Along the rear of a stage's carriage plate, one bar guides the table over 76 mm left-right, holds the drive and carries the millimetre scale. In mm right of and behind the plate's centre, heights above the plate: 3 mm balls at 57 back, 4 high, on bonded 1.1 mm triangular wires between 2 mm stop pins, 6 long, at ±84; M3 screws at (±16, 67.5) and (±48, 67.5), reaching 6.5; 2 mm dowel hole (86, 72) and slot (−86, 72); M4 screw tips at (±80, 67.5), level with the plate; an 8 mm drive post at (69, 66), with a 12 mm washer 7.6 high and an 11 mm pinion up to 12.1; a rack 9 to 12 high, tips at 61.4 back, passing from −18 rightward; a 2.5 mm cover over the right 40 mm, its M2 screws at (59, 73) and (79, 73) reaching 3.5 into the bar; a vernier of ten divisions over 9 mm, top 15 high, its middle travelling from −55 to 21. The row takes 75 N, the post 210 N; 1,000 a year, indoors.

One bar holds both the ball track and the drive post, so the pinion keeps its place relative to the table's path. It is milled from aluminium 6061-T6, 180 × 20 mm, and anodised black.

It is 15 mm high to bring its scale level with the vernier. The 87 lines, 1 mm apart, run back from the front edge. They go on to 24, because the vernier's lines reach 25.5 at the right end of travel: with a last line at 21, six tenth-millimetre readings in the last 3 mm would find no line to meet. Over the right 40 mm the top is 2.5 mm lower, as a seat for the cover.

The groove for the wires is 1.1 mm deep. Above it a slot 4 mm high and 4.5 mm deep lets the rack pass with about 0.5 mm of room and runs out at the right end. It opens into a 13 mm pocket for the pinion. Below that, an 8 mm hole takes the post with adhesive, since a press fit could strain the track 3.4 mm away.

Two dowels, 172 mm apart, set the bar's direction. Reliefs 1 mm deep clear the M4 tips, which could otherwise lift it.

The model, in build123d:

```python
"""Rear guide. Its grooved face, 57.5 mm behind the plate's centre, lies on y = 0, and its underside, on the plate, on z = 0.
HEIGHT, DECK and the constants ending in _Z count from 12 mm below the plate's top."""

from math import cos, radians
from build123d import *

WIDTH, DEPTH, HEIGHT, CORNER = 180, 155, 27, 2.5
PITCH = {2: 0.4, 2.5: 0.45, 3: 0.5, 4: 0.7}
CLEAR = {2: 2.4, 2.5: 2.9, 3: 3.4, 4: 4.5}
FLAT_TAP = 4.2
BAR_TAP = 7.5
PIN_D, PIN_L, DOWEL_DEPTH = 2, 6, 3.5  # dowels and stop pins, ISO 2338
BALL_D = 3
WIRE_LEG = 1.1
GAP = 1
GROOVE_H = BALL_D * cos(radians(45)) + WIRE_LEG
GROOVE_DEPTH = (GROOVE_H - GAP) / 2
DISC_D = 20  # the keyseat cutter, which runs out at the grooves' ends
X_GROOVE_L = WIDTH - 12
STOP_PIN_DEPTH = PIN_L + 1
X_ROW_Z = 16
KNOB_X, KNOB_Y = 69, 66
MID_Z = 8
MID_T = 4
DECK = MID_Z + MID_T
GUIDE_SCREW_X = 80
REAR_DOWELS = [(-86, 72), (86, 72)]
POCKET_D = 13
BAR_W = 20
BAR_Y = DEPTH / 2 - BAR_W
BAR_SCREWS = (-48, -16, 16, 48)
TIP_ROOM = 1  # over the tips of the M4 screws
LID_L, LID_SCREWS = 40, [(KNOB_X - 10, 73), (KNOB_X + 10, 73)]
X_POCKET_Z, RACK_SLOT_Z, RACK_SLOT_DEPTH, RACK_SLOT_END = 19.6, 20.5, 4.5, -20  # room for the X drive
SLIDE_Z = 12.5
SLIDE_T = 12
TOP_Z = SLIDE_Z + SLIDE_T
TOP_T = HEIGHT - TOP_Z
TICK = 0.15  # depth, and half the width
X_TICKS = [(n - 159, 3 if n % 10 == 0 else 2.4 if n % 5 == 0 else 1.8) for n in range(97, 184)]  # to 24, for the vernier's last readings
SEAT_D = 8
UP = (Align.CENTER, Align.CENTER, Align.MIN)
FLIP = Rot(180, 0, 0)


def tapped(d, depth):
    """A blind thread, drilled two pitches deeper."""
    Hole(d / 2, depth)
    Hole((d - PITCH[d]) / 2, depth + 2 * PITCH[d])


def reamed(depth):
    """A blind hole for a pin, drilled a little deeper."""
    Hole(PIN_D / 2, depth)
    Hole(PIN_D / 2 - 0.1, depth + 0.5)


def from_below(points):
    return Locations(*[Pos(x, y) * FLIP for x, y in points])


def disc_cut(centre, length, width, rotation=0):
    """What a disc cutter takes out along a straight line."""
    with BuildSketch(Plane(centre)) as sweep:
        SlotCenterToCenter(length, DISC_D, rotation)
    extrude(sweep.sketch, width / 2, both=True, mode=Mode.SUBTRACT)


def race_groove(middle, outward, length):
    """A groove about a point on its face, with the holes for its stop pins."""
    face = Plane(middle, x_dir=Vector(outward).rotate(Axis.Z, 90), z_dir=outward)
    disc_cut(face.offset(DISC_D / 2 - GROOVE_DEPTH).origin, length, GROOVE_H, 90 if outward[0] else 0)
    with Locations(face), GridLocations(length, 0, 2, 1):
        reamed(STOP_PIN_DEPTH)


def engrave(face, ticks):
    """V ticks that run in from an edge; face has its x along that edge and its y across the work."""
    for length in {length for _, length in ticks}:
        with BuildSketch(Plane(face * Rot(90, 0, 0))) as vees:
            with Locations(*[(at, 0) for at, long in ticks if long == length]):
                RegularPolygon(TICK, 4)
        extrude(vees.sketch, -length, mode=Mode.SUBTRACT)


def x_guide(height):
    """Its grooved face lies on y = 0."""
    with BuildPart() as guide:
        with BuildSketch() as outline:
            Rectangle(WIDTH, BAR_W, align=(Align.CENTER, Align.MIN))
            fillet(outline.vertices().group_by(Axis.Y)[-1], CORNER)
        extrude(amount=height)
        race_groove((0, 0, X_ROW_Z - DECK), (0, -1, 0), X_GROOVE_L)
        with from_below([(x, BAR_W / 2) for x in BAR_SCREWS]):
            tapped(3, BAR_TAP)
        with from_below([(s * GUIDE_SCREW_X, BAR_W / 2) for s in (-1, 1)]):
            Hole(CLEAR[4] / 2, TIP_ROOM)
    return guide.part


step, slot_h = TOP_Z - DECK, TOP_Z - RACK_SLOT_Z
with BuildPart() as guide:
    add(x_guide(HEIGHT - DECK))
    with Locations((WIDTH / 2, BAR_W / 2, step)):  # seat of the drive cover
        Box(2 * LID_L, BAR_W, TOP_T, align=UP, mode=Mode.SUBTRACT)
    disc_cut((RACK_SLOT_END + WIDTH / 2, RACK_SLOT_DEPTH - DISC_D / 2, step - slot_h / 2), WIDTH, slot_h)
    with Locations((KNOB_X, KNOB_Y - BAR_Y, step)):
        CounterBoreHole(SEAT_D / 2, POCKET_D / 2, TOP_Z - X_POCKET_Z)
    with Locations(*[(x, y - BAR_Y, step) for x, y in LID_SCREWS]):
        tapped(2, FLAT_TAP)
    with from_below([(x, y - BAR_Y) for x, y in REAR_DOWELS]):
        reamed(DOWEL_DEPTH)
    engrave(Pos(0, 0, HEIGHT - DECK), X_TICKS)

result = guide.part
```
